Inside a robot's forearm a ball bearing of 45 × 75 × 16 mm sits flush in a bore in an aluminium wall, and this part keeps its outer ring from sliding out. The flat face round the bore is 212 mm across. A gear on the same shaft turns in front of it: its hub is 57 mm across, and its toothed disc begins 14 mm from the face. Spur gears load the shaft, so the axial force is only weight and shock, up to about 0.5 kN. The space is greased and closed. 1,000 are needed a year.

Only the bearing's outer ring may be touched, while the gear's hub has to turn freely inside. A 68 mm bore does both: it overlaps the 75 mm ring by 3.5 mm and clears the hub by 5.5 mm.

With 0.5 kN to hold, a flat ring of 3 mm DC01 sheet is ample. It is laser-cut complete with its holes and needs no machining, because the bearing lies flush with the wall. Four M6 screws on a 96 mm circle hold it, and the 112 mm outside leaves metal round them. Sheet and screw heads together stand 9 mm high, which leaves 5 mm to the gear's disc.

The model, in CadQuery:

```python
"""Bearing retainer."""

import cadquery as cq

CLEARANCE = 6.6  # M6
BRACKET_T = 3
RETAINER_D, RETAINER_BORE = 112, 68  # it shuts the 6009 into its seat

result = (
    cq.Workplane("XY")
    .circle(RETAINER_D / 2)
    .circle(RETAINER_BORE / 2)
    .extrude(BRACKET_T)
    .faces(">Z")
    .workplane(origin=(0, 0, BRACKET_T))
    .polarArray(96 / 2, 45, 360, 4)
    .hole(CLEARANCE)
)
```
